This shaft carries a 24 V motor's armature and drives a 30-tooth acetal wheel at 30:1, at up to 2030 rpm and 370 N mm, greased; the yearly need is 50,000. Take x = 0 where it passes the wheel's axis, square to it and 23 mm away, with x positive toward the motor. The wheel has normal module 1.25, a 38 mm pitch diameter, 40 mm outside, and right-handed teeth 2.17 mm thick at the pitch circle. The armature has an 8 mm bore and sits from x = 35 to 117; the motor's bearings take the thrust of about 360 N. The free end runs in a 5 mm bush from x = −29 to −21, which the shaft should keep from working out. At assembly the shaft is wound into the wheel through an 11.5 mm hole.

The centre distance leaves an 8 mm pitch diameter and a 5.5 mm root, too little for a separate worm on an 8 mm shaft. So the thread is cut on the shaft itself, in C45. Thread and tip are induction hardened, the journals ground and the flanks polished, because friction here costs motor torque.

One start gives a 3.98 mm lead and a 9° lead angle. The thread is 10 mm outside, which passes the hole. It is thin, 1.57 mm at the pitch line, to leave room for the wheel's thick plastic teeth. It runs from x = −10 to 10, as the wheel's tips reach in over ±8.8 mm.

Necks of 5.4 mm at both ends let the tool run out. 370 N mm gives only 12 MPa of shear in them, but bending governs. The thrust acts 4 mm off the axis, and the wheel also pushes the worm away with some 135 N and sideways with 93 N. With the motor's bearing near x = 40, that puts about 160 MPa into the neck beside the motor, reversed at every turn. The necks' corners are drawn sharp, which leaves no sure margin against fatigue. Before the shaft is made they must be rounded to 0.5 mm and the C45 quenched and tempered; it then bears about 220 MPa there. The thread's root is bent harder still, to about 200 MPa at the wheel's axis, and its corners are drawn sharp too. They must be rounded to 0.3 mm, which still clears the wheel's tips, and the induction hardening must take in the root; it then bears about 260 MPa. The tip is 4.96 mm across, and its shoulder stands 0.5 mm from the bush and keeps it in its seat.

The part in CadQuery (millimetres):

```python
"""Worm, drawn along z: z here is the brief's x, with the same zero and the motor at +z."""

from math import asin, cos, degrees, pi, radians, tan
import cadquery as cq

MODULE = 1.25
PRESSURE = 20
WORM_PITCH_D = 8
WORM_D = 10
WORM_ROOT_D = 5.5
HELIX = degrees(asin(MODULE / WORM_PITCH_D))
WORM_LEAD = pi * MODULE / cos(radians(HELIX))
WORM_GROOVE, WORM_HALF, WORM_NECK, WORM_TIP, WORM_JOURNAL_D, WORM_JOURNAL_L = 1.5, 10, 15, -28, 4.96, 7.5
SHAFT_D, SHAFT_END = 8, 117  # the worm is cut on the motor's shaft
WORM_CENTRE = 1.8


def slope(length, angle):
    return length * tan(radians(angle))


def turned(points):
    """A solid of revolution about z from (diameter, z) corners."""
    return (
        cq.Workplane("XZ")
        .polyline([(d / 2, z) for d, z in points])
        .close()
        .revolve(360, (0, 0, 0), (0, 1, 0))
    )


def thread_groove(root_d, mouth_d, root_w, flanks, lead, turns):
    """A right-handed trapezoidal groove that starts on +x at z = 0."""
    mouth_w = root_w + slope(abs(mouth_d - root_d), flanks / 2)
    helix = cq.Wire.makeHelix(lead, turns * lead, root_d / 2)
    return (
        cq.Workplane("XZ")
        .polyline([(root_d / 2, -root_w / 2), (mouth_d / 2, -mouth_w / 2), (mouth_d / 2, mouth_w / 2), (root_d / 2, root_w / 2)])
        .close()
        .sweep(cq.Workplane(obj=helix), isFrenet=True)
    )


def make_worm():
    neck_d, shoulder, centre_d = WORM_ROOT_D - 0.1, WORM_TIP + WORM_JOURNAL_L, 2 * slope(WORM_CENTRE, 30)
    groove = thread_groove(WORM_ROOT_D, WORM_D + 0.2, WORM_GROOVE, 2 * PRESSURE, WORM_LEAD, 7)
    blank = turned([(0, WORM_TIP + WORM_CENTRE), (centre_d, WORM_TIP), (WORM_JOURNAL_D - 1, WORM_TIP), (WORM_JOURNAL_D, WORM_TIP + 0.5), (WORM_JOURNAL_D, shoulder), (neck_d, shoulder),
                    (neck_d, -WORM_HALF - 2), (WORM_D, -WORM_HALF), (WORM_D, WORM_HALF), (neck_d, WORM_HALF), (neck_d, WORM_NECK), (SHAFT_D, WORM_NECK),
                    (SHAFT_D, SHAFT_END - 0.5), (SHAFT_D - 1, SHAFT_END), (centre_d, SHAFT_END), (0, SHAFT_END - WORM_CENTRE)])
    # the groove runs out in the necks at both ends
    return blank.cut(groove.translate((0, 0, -3.75 * WORM_LEAD)))


result = make_worm()
```
